When air fails, a sprung pin must catch the valve's moving yoke at either end of its 76 mm stroke. This part gives the pins something to catch.

Measure from the yoke's rear face. An M6 thread there, 12 deep, lies on the part's axis. The part runs back through a 13 mm tunnel. At each end of the stroke a 10 mm pin stands square to the axis, 100 mm behind the yoke. Dropped, its tip is 3.3 mm from the axis; lifted, 7.3 mm. A wall comes to 115.5 mm behind the yoke when the valve is open.

Springs push the yoke back with 280 N at the shut end. Once caught, it may drift by 1 mm at most. On arrival at the open end the part must itself lift the waiting pin, against a 50 N spring. Dry room air, 60 °C, 300 a year.

A 12 mm bar runs in the 13 mm tunnel with 0.5 mm all round. Its neck is 6 mm across and 11 mm long, centred 100 mm from the yoke, so the 10 mm pin drops in with 0.5 mm of play each way, half the drift allowed. The pin overlaps the neck's square shoulder by 2.7 mm.

Behind the neck a short head tapers from 12 to 6 mm over 5.5 mm. This cone slides under the waiting pin and lifts it. The bar ends at 113.5 mm, 2 mm short of the wall. The pin's 50 N bends it by only 0.1 mm at the head, so it stays clear of the tunnel.

The weakest section is the 4.5 mm relief at the M6 stud. The 280 N acts about 4.7 mm off the axis and gives at most some 160 MPa there. The waiting pin asks more: its 50 N at 108 mm from the yoke makes 5.4 N m, which would put some 600 MPa into a loose stud each time the valve opens, too much for a sharp-cornered relief. So the bar's 12 mm shoulder must be drawn tight against the yoke, to bear that moment. It needs 2.9 kN of preload to stay seated; tighten the bar to 5 N m, which gives about 3.8 kN. Pull and twist together then put some 330 MPa in the relief, well within aged 17-4PH. The bar is turned from ground stock, with a 3 mm hexagon socket in the tip for tightening.

CAD program (CadQuery, mm):

```python
"""Lock bar."""

import math

import cadquery as cq

TRAVEL, CAM_STROKE = 60, 16
STROKE = TRAVEL + CAM_STROKE
G18 = 9.73  # 1/8 pipe thread, not used on this bar
PITCH = {2: 0.4, 3: 0.5, 4: 0.7, 5: 0.8, 6: 1, 8: 1.25, 10: 1, G18: 0.907}
PLATE_L = 178
CYLINDER_L = 115
REAR_X = -PLATE_L - CYLINDER_L
LOCK_XS = (15.5 + STROKE, 15.5)
LOCK_BAR_D = 12
LOCK_NECK_D = 6
LOCK_PLAY = 0.5
LOCK_HEAD, LOCK_CONE, LOCK_STUD, LOCK_KEY = 2.5, 5.5, 10, 3
LOCK_PIN_D = 10
YOKE_X = -101.5
LOCK_NECK_AT = YOKE_X - REAR_X - LOCK_XS[0]


def stud_outline(size, shoulder, tip):
    """(z, r) along a threaded end, from the relief at its shoulder to its chamfered tip."""
    step, root = PITCH[size] * (1 if tip > shoulder else -1), size / 2 - 0.75 * PITCH[size]
    return [(shoulder, root), (shoulder + 2 * step, root), (shoulder + 2 * step, size / 2), (tip - 0.75 * step, size / 2), (tip, root)]


def hex_socket(key, depth):
    return cq.Workplane("XY").polygon(6, key / math.cos(math.pi / 6)).extrude(-depth)


def turned(outline):
    """A solid of revolution about z from its (z, r) outline."""
    points = [(0, outline[0][0]), *[(r, z) for z, r in outline], (0, outline[-1][0])]
    return cq.Workplane("XZ").polyline(points).close().revolve(360, (0, 0, 0), (0, 1, 0))


def lock_bar_outline():
    r, neck = LOCK_BAR_D / 2, LOCK_NECK_D / 2
    start, end = (LOCK_NECK_AT + s * (LOCK_PIN_D / 2 + LOCK_PLAY) for s in (-1, 1))
    head = [(end, r), (end + LOCK_HEAD, r), (end + LOCK_HEAD + LOCK_CONE, neck)]
    return stud_outline(6, 0, -LOCK_STUD)[::-1] + [(0, r), (start, r), (start, neck), (end, neck)] + head


outline = lock_bar_outline()
top = outline[-1][0]
bar = (
    turned(outline)
    .cut(cq.Workplane("XY", origin=(0, 0, top)).circle(LOCK_KEY / 2 + 0.05).extrude(-(LOCK_KEY + 2)))
    .cut(hex_socket(LOCK_KEY, LOCK_KEY).translate((0, 0, top)))
)

result = bar
```
